This plate stands between a robot joint's gear and its motor. It closes the grease room and carries the front end of the rotor shaft.

Take z = 0 at the gear's rear face, with z toward the motor. Eight M4 screws come through the gear on Ø75, the first at 22.5°, and end at z = 5.5. The motor case has a Ø85 bore round the plate and three radial M3 screws at z = 3, at 0°, 135° and 225°; they reach 4.8 mm inside that bore.

The shaft runs in a 30 × 37 × 4 ball bearing, which must slide in its seat, and a 30 × 37 × 4 lip seal keeps grease from the motor. The gear pushes the shaft either way with up to 260 N, and this plate takes the forward push. Windings begin at z = 6.5 outside Ø64; the rotor begins at z = 13. We build 800 a year.

The plate has to centre a bearing, hold a seal and serve as the nut for eight screws, all in little length. I turn it from C45. Steel lets the M4 screws be tightened fully in only 5.5 mm of thread.

The disc is 6 mm thick. A Ø42 hub reaches back to z = 9, inside the windings, so bearing and seal fit without making the motor longer. The seal sits in front, the bearing behind, with a 1 mm web between them. The web takes the thrust from the bearing's outer ring: 260 N over π × 37 × 1 mm is about 2 MPa of shear.

The Ø84.99 outside and the Ø37.01 bearing seat are ground in one holding, so the shaft runs true to the motor case. The bearing has 0.01 mm of play and can slide. Three blind M3 threads in the rim hold the case. The plate is blackened against rust.

The part in build123d (millimetres):

```python
"""Large gear plate."""

from collections import namedtuple
from dataclasses import dataclass
from functools import cache
from math import cos, hypot, radians, sin
from build123d import *

LEAD = 0.5  # lead-in chamfer
EDGE = 0.3  # broken edge
LOCATE = 0.01  # play of the pilots that centre a strain wave gear, and of a bearing's sliding ring
PITCH = {2: 0.4, 2.5: 0.45, 3: 0.5, 4: 0.7, 5: 0.8, 6: 1, 8: 1, 12: 1, 20: 1.5}
DRILL_POINT = 0.3  # height of a 118 degree point over its diameter
Screws = namedtuple("Screws", "count m length circle")
Ball = namedtuple("Ball", "name bore outside")


@dataclass(frozen=True)
class Size:
    """One size of joint, of which the plate uses only a few measures. The plate's z = 0 is the gear's rear face, and z runs toward the motor."""

    name: str
    radius: float  # of the housing
    neck: float  # radius of the link that takes the output
    band: float
    cap_height: float
    cap_wall: float
    seam_slant: float
    top_slant: float
    disc: float
    post_circle: float  # the cap's screws
    cap_boss: float
    small: float  # thread of posts and cap screws
    bore: float
    spigot: float
    throat: float
    spigot_bore: float  # of a cast spigot: the rim screws' holes stay blind
    rim_screws: Screws
    dowel: float
    hub: float
    seal: float
    cross: tuple  # crossed roller bearing: bore, outside, width, parting of the rings
    hub_screws: Screws
    hub_dowels: Screws
    race_screws: Screws
    gear_size: int
    gear: float  # outside of circular spline and stator
    spline: float
    pilot: tuple  # of the circular spline: diameter and length
    cup: float
    boss: float  # diameter of the flexspline's boss
    gear_screws: Screws
    plate: float
    case_screws: Screws
    motor: float
    winding: float
    rotor: tuple
    ball: Ball  # behind the rotor
    front_ball: Ball
    tube_ball: Ball  # between rotor shaft and output tube
    tube_bore: float
    brake: tuple  # outside, length, screw circle
    post: float
    rear_screws: tuple  # lengths: the brake's own, and the board's, which pass through the brake
    loom: float
    lead: tuple  # the motor's: diameter, and length over the board
    poles: tuple  # of the loom's and the motor's sockets
    ratings: tuple  # motor and brake, N m
    grams: tuple  # stator, rotor, brake


LARGE = Size("Large", radius=53, neck=52, band=15, cap_height=27, cap_wall=2.5, seam_slant=18, top_slant=8, disc=80, post_circle=88,
             cap_boss=13, small=3, bore=96, spigot=92, throat=74, spigot_bore=66, rim_screws=Screws(12, 5, 12, 0), dowel=3, hub=58, seal=68,
             cross=(20, 92, 15, 63), hub_screws=Screws(8, 6, 35, 30), hub_dowels=Screws(2, 4, 24, 34), race_screws=Screws(8, 4, 30, 83),
             gear_size=25, gear=85, spline=10, pilot=(67, 3), cup=63.5, boss=40, gear_screws=Screws(8, 4, 25, 75), plate=6, case_screws=Screws(3, 3, 10, 0),
             motor=26, winding=6.5, rotor=(52, 61), ball=Ball("6706", 30, 37), front_ball=Ball("6706", 30, 37), tube_ball=Ball("6703", 17, 23), tube_bore=15,
             brake=(72, 10, 62), post=5, rear_screws=(14, 22), loom=4, lead=(3, 38), poles=(10, 10), ratings=(1.67, 2.5), grams=(400, 70, 240))
SEAL_WIDTH = 4
BALL_WIDTH = 4
Hole = namedtuple("Hole", "kind at along d depth sink through", defaults=(0, False))
UP = Vector(0, 0, 1)


def polar(radius, angle, z=0):
    return Vector(radius * cos(radians(angle)), radius * sin(radians(angle)), z)


def angles(count, start=0):
    return [start + 360 * k / count for k in range(count)]


def pattern(screws, z, start=0):
    return [polar(screws.circle / 2, a, z) for a in angles(screws.count, start)]


def facing(at, z):
    return Location(Plane(at, z_dir=z))


def chamfered(*corners):
    """A closed outline; a third number breaks that corner."""
    out = []
    for k, (a, b, *size) in enumerate(corners):
        for other in (corners[k - 1], corners[(k + 1) % len(corners)]) if size else ():
            share = size[0] / hypot(other[0] - a, other[1] - b)
            out.append((a + (other[0] - a) * share, b + (other[1] - b) * share))
        if not size:
            out.append((a, b))
    return out


def outline(corners, plane=Plane.XY):
    """A face through the corners; a third number rounds that corner."""
    face = Face(Wire.make_polygon([c[:2] for c in corners]))
    for x, y, radius in (c for c in corners if len(c) > 2):
        face = face.fillet_2d(radius, [face.vertices().sort_by_distance((x, y, 0))[0]])
    return plane * face


def section(corners):
    """Half a section through a round piece: radius and z."""
    return outline(corners, Plane.XZ)


def drilled_depth(hole):
    """How deep the drill goes at its full diameter, and that diameter."""
    if hole.kind == "tapped":
        return hole.depth + (0 if hole.through else 2 * PITCH[hole.d]), hole.d - PITCH[hole.d]
    if hole.kind == "reamed":
        return hole.depth + (0 if hole.through else 0.6), hole.d - 0.2
    return hole.depth, hole.d


def cutter(hole):
    """The room that a hole takes. Kinds: plain, flat (bottomed), tapped, reamed."""
    r, (deep, core) = hole.d / 2, drilled_depth(hole)
    mouth = [(0, -0.5), (hole.sink / 2 + 0.5, -0.5), (r, hole.sink / 2 - r)] if hole.sink else [(0, -0.5), (r, -0.5)]
    if hole.through or hole.kind == "flat":
        floor = [(r, hole.depth), (0, hole.depth)]
    else:
        floor = [(r, hole.depth), *([(core / 2, hole.depth), (core / 2, deep)] if deep > hole.depth else []), (0, deep + DRILL_POINT * core)]
    return facing(hole.at, hole.along) * Solid.revolve(section(mouth + floor), 360, Axis.Z)


def cutters(holes):
    return [cutter(h) for h in holes]


def turned(profile, holes=()):
    """A round piece, revolved from its half section and then drilled."""
    with BuildPart() as piece:
        revolve(section(profile), Axis.Z)
        if holes:
            add(cutters(holes), mode=Mode.SUBTRACT)
    return piece.part


def gear_screw_start(s):
    return 180 / s.gear_screws.count


def case_angles(s):
    """Between the gear screws."""
    return {8: (0, 135, 225), 6: (0, 120, 240)}[s.gear_screws.count]


def ball_seat(ball):
    """The rotor's bearings are pressed on the shaft, and slide in their seats."""
    return ball.outside + LOCATE


def plate_hub(s):
    """It holds a lip seal toward the gear and, behind a web, the rotor's front bearing."""
    return SEAL_WIDTH + 1 + BALL_WIDTH


def plate_diameter(s):
    return s.gear - LOCATE


def gear_plate_profile(s):
    out, seat, seal, end = plate_diameter(s) / 2, ball_seat(s.front_ball) / 2, s.front_ball.outside / 2, plate_hub(s)
    return chamfered((out, 0, EDGE), (out, s.plate, LEAD), (seal + 2.5, s.plate), (seal + 2.5, end, EDGE), (seat, end, EDGE), (seat, end - BALL_WIDTH),
                     (seal - 1, end - BALL_WIDTH), (seal - 1, SEAL_WIDTH), (seal, SEAL_WIDTH), (seal, 0, EDGE))


def gear_plate_holes(s):
    out = plate_diameter(s) / 2
    depth = s.case_screws.length + 0.2 - (s.bore - s.gear) / 2 + 1
    return [*(Hole("tapped", at, UP, s.gear_screws.m, s.plate, through=True) for at in pattern(s.gear_screws, 0, gear_screw_start(s))),
            *(Hole("tapped", polar(out, a, s.plate / 2), polar(-1, a), s.case_screws.m, depth) for a in case_angles(s))]


@cache
def gear_plate(s):
    return turned(gear_plate_profile(s), gear_plate_holes(s))


result = gear_plate(LARGE)
```
